Between a robot's elbow and its wrist sits a straight link that also houses the wrist's roll joint. Count z from its wrist end, negative toward the elbow.

Roll joint: flange 63 mm across and 23 mm long, front face at z = 0; behind it a 48.5 mm body with electronics to z = −72. Eight M3 × 25 screws on a 55 mm circle (first at 22.5°) enter 6 mm past the flange; a 3 mm dowel sits at 0° on that circle and stands 3 mm past the flange. The turning wrist starts at z = 1.

Elbow: a 68.9 mm spigot from z = −80.5 to −69.5, with a stop at −80.5, eight radial M3 threads at z = −75 (first at 22.5°) and a 3 mm key pin at 0°, 2.7 mm proud. An 11 mm wide rubber band, 78 mm across outside, hides those screws.

If the arm is blocked, the elbow end bends with 86 N m; the roll joint twists with up to 25 N m. Build rate: 200 a year.

Both ends and the joint share one axis, so this is a lathe part in 6061-T6. The joint's seat and the spigot bore open from opposite ends, so the tube is turned round between them. Soft jaws, bored in place to grip the outside that was turned with the seat, keep the two in line.

It is 80.5 mm long and 78 mm across. A 69 mm bore from the elbow end leaves a 4.5 mm wall and room for the electronics. A 7 mm ledge, with a 49.5 mm hole for the joint's body, separates it from the 63 mm seat. The M3 screws find 6 mm of thread there, and the dowel has a blind hole.

Under the band the outside drops by 1.3 mm, so the band lies flush. That leaves 3.2 mm, enough to sink M3 countersunk heads. It is also the weakest section: less the holes, 86 N m gives about 8 MPa, far below the alloy's strength. Twist asks only 25 / (8 × 0.0345) = 91 N of each screw. Bending asks more: up to 2 × 86 / (8 × 0.0345) = 623 N of the outermost. On an M3's 5.03 mm² that is 124 MPa of shear, about a quarter of what a class 8.8 screw bears. A slot in the end slides over the key pin.

The model, in CadQuery:

```python
"""Forearm tube."""

import math
import cadquery as cq

FOREARM = 193
LEAD_IN, EDGE = 0.5, 0.3
SLIP = 0.04
GAP = 1  # between two links
CLEAR = {3: 3.4}
SUNK = 2.24  # ISO 10642 head, in diameters
DOWEL_D = 3
DOWEL_DEPTH = 3.5
MOUNT_AT = 22.5

# the small joint module
gear_r, flange_l, ledge = 31.5, 23, 7
mount_r, mount_screw = 27.5, (3, 25)
motor_r = 24.25
flange_back = -flange_l
ledge_back, ledge_r = flange_back - ledge, motor_r + 0.5

BAND_T = 1.3
BAND_W = 11
RADIALS = 8
RADIAL_AT = 22.5
RADIAL_SINK = 0.3
KEY_SLOT_W = DOWEL_D + SLIP / 2
KEY_SLOT_L = 7.2

# the forearm's band
band_r, spigot_r, lip_t, band_screw = 39, 34.5, 2.5, (3, 8)

ELBOW_INLET, HEAD_INLET = 60, -38
FOREARM_END = FOREARM + HEAD_INLET - BAND_W - lip_t - GAP
root = ELBOW_INLET - FOREARM_END


def eased(points):
    """The corners of a closed outline, with each chamfer drawn out as two."""
    out = []
    for k, (r, z, *size) in enumerate(points):
        for other in (points[k - 1], points[(k + 1) % len(points)]) if size else ():
            share = size[0] / math.dist((r, z), other[:2])
            out.append((r + (other[0] - r) * share, z + (other[1] - z) * share))
        out += [] if size else [(r, z)]
    return out


def forearm_profile():
    """About the roll joint's axis, from the tube's end at the wrist."""
    outside = [(band_r, 0, 0.6), (band_r, root + BAND_W), (band_r - BAND_T, root + BAND_W), (band_r - BAND_T, root)]
    inside = [(spigot_r, root, LEAD_IN), (spigot_r, ledge_back, 1), (ledge_r, ledge_back, EDGE), (ledge_r, flange_back, EDGE),
              (gear_r, flange_back), (gear_r, 0, LEAD_IN)]
    return outside + inside


def dowel_hole():
    """A blind hole that keeps its dowel from dropping through; it is reamed down to the drill's point."""
    core = (DOWEL_D - 0.2) / 2
    point = -DOWEL_DEPTH - core / math.tan(math.radians(59))
    return (
        cq.Workplane("XZ", origin=(mount_r, 0, flange_back))
        .polyline([(0, point), (core, -DOWEL_DEPTH), (DOWEL_D / 2, -DOWEL_DEPTH), (DOWEL_D / 2, 0.5), (0, 0.5)])
        .close()
        .revolve(360, (0, 0, 0), (0, 1, 0))
    )


def band_holes():
    """Countersunk holes round the band, with their heads outward."""
    seat = band_r - BAND_T - RADIAL_SINK
    hole_r, head_r = CLEAR[band_screw[0]] / 2, SUNK * band_screw[0] / 2
    hole = (
        cq.Workplane("XY")
        .polyline([(-4, 0), (-4, hole_r), (hole_r - head_r, hole_r), (0, head_r), (0.5, head_r), (0.5, 0)])
        .close()
        .revolve(360, (0, 0, 0), (1, 0, 0))
        .val()
    )
    return (
        cq.Workplane("XY", origin=(0, 0, root + BAND_W / 2))
        .polarArray(seat, RADIAL_AT, 360, RADIALS)
        .eachpoint(lambda loc: hole.moved(loc), True)
    )


mount_holes = (
    cq.Workplane("XY", origin=(0, 0, flange_back))
    .polarArray(mount_r, MOUNT_AT, 360, 8)
    .circle(mount_screw[0] / 2)
    .extrude(-(ledge + 1))
)

# the key slot is open downward at the skirt's end
key_slot = cq.Workplane("XY", origin=(spigot_r - 1, 0, root - 1)).box(
    band_r - spigot_r + 1, KEY_SLOT_W, KEY_SLOT_L + 1, centered=(False, True, False)
)

result = (
    cq.Workplane("XZ")
    .polyline(eased(forearm_profile()))
    .close()
    .revolve(360, (0, 0, 0), (0, 1, 0))
    .cut(mount_holes)
    .cut(band_holes())
    .cut(dowel_hole())
    .cut(key_slot)
)
```
